- Toothed wheel for a small belt slider, two in each: one drives, one idles. That makes 1,000 a year.
- Belt: XL, 5.08 mm pitch, 9.5 mm wide. One turn must move it 76.2 mm.
- Shaft: 6.33 mm, with a flat 2.7 mm from its axis. The wheel must lock to it and come off again.
- Two loose side discs keep the belt on: 18 mm bore, 1.5 mm thick, 29 mm across. The wheel has to carry them for good, one at each side of its toothed face.
- Washers 9.5 mm across meet the hub 7.5 mm from the belt's centre plane.
- Fixed parts begin 8.6 mm from that plane. On the driving wheel, an 11.5 mm coupler that turns with it begins at 8.25 mm on one side.
- Torque: 0.6 N m, three times that in a brief stall.

76.2 mm a turn at 5.08 mm pitch means 15 teeth. Stock XL pulley bar in 6061-T6 already has the grooves, so each wheel is sawn off, turned and tapped.

The toothed face is 12 mm wide and gives the belt 1.25 mm a side. At each end a 17.8 mm spigot takes a disc, and a 0.5 mm lip is rolled out to 19 mm over the disc's 18 mm bore. The lip is hollow, 16 mm inside, so the washers reach the hub face at 7.5 mm. The whole is 16 mm wide and clears the fixed parts by 0.6 mm a side.

There is no room for a hub beside the teeth, so the 10-32 set screw goes in through a groove. A screw 6.35 mm long ends 1.2 mm below the groove's root. The hole's mouth is opened to 5 mm, which keeps threads away from the belt.

The part in CadQuery (millimetres):

```python
"""Pulley."""

from math import hypot, pi, radians, tan
import cadquery as cq

SET_D = 4.8
SET_MOUTH = 5
BELT_PITCH = 5.08
CORD_DEPTH = 0.25
FLANK = 25
TEETH, FACE_W = 15, 12
PITCH_R = TEETH * BELT_PITCH / (2 * pi)
PULLEY_R = PITCH_R - CORD_DEPTH
GROOVE_W, GROOVE_H, ROOT_R, CREST_R = 1.32, 1.65, 0.4, 0.64  # ISO 5294 XL groove
FLANGE_T = 1.5
SPIGOT_D, LIP_BORE, LIP_D, LIP_H = 17.8, 16, 19, 0.5  # the lip is rolled over the flange
PULLEY_W = FACE_W + 2 * FLANGE_T
SHAFT_BORE = 6.35
HUB_D = 25.4


def toothed_rim():
    root = PULLEY_R - GROOVE_H
    mouth = GROOVE_W / 2 + GROOVE_H * tan(radians(FLANK))
    middle = root + GROOVE_H / 2
    groove = (
        cq.Workplane("XY")
        .polyline([(root, -GROOVE_W / 2), (PULLEY_R, -mouth), (PULLEY_R, mouth), (root, GROOVE_W / 2)])
        .close()
        .extrude(FACE_W, both=True)
    )
    rim = cq.Workplane("XY").circle(PULLEY_R).extrude(FACE_W / 2, both=True)
    for i in range(TEETH):
        rim = rim.cut(groove.rotate((0, 0, 0), (0, 0, 1), i * 360 / TEETH))
    rim = rim.edges("|Z").filter(lambda e: hypot(e.Center().x, e.Center().y) < middle).fillet(ROOT_R)
    return rim.edges("|Z").filter(lambda e: hypot(e.Center().x, e.Center().y) > middle).fillet(CREST_R)


spigot = cq.Workplane("XY").circle(SPIGOT_D / 2).extrude(PULLEY_W / 2, both=True)
lip = (
    cq.Workplane("XY", origin=(0, 0, PULLEY_W / 2))
    .circle(LIP_D / 2)
    .circle(LIP_BORE / 2)
    .extrude(LIP_H)
)
bore = cq.Workplane("XY").circle(SHAFT_BORE / 2).extrude(PULLEY_W, both=True)
set_screw_hole = cq.Workplane("YZ").circle(SET_D / 2).extrude(HUB_D)
# in a groove, with no thread near the belt
set_screw_mouth = (
    cq.Workplane("YZ", origin=(PULLEY_R - GROOVE_H, 0, 0))
    .circle(SET_MOUTH / 2)
    .extrude(GROOVE_H)
)

result = (
    toothed_rim()
    .union(spigot)
    .union(lip)
    .union(lip.mirror("XY"))
    .cut(bore)
    .cut(set_screw_hole)
    .cut(set_screw_mouth)
)
```
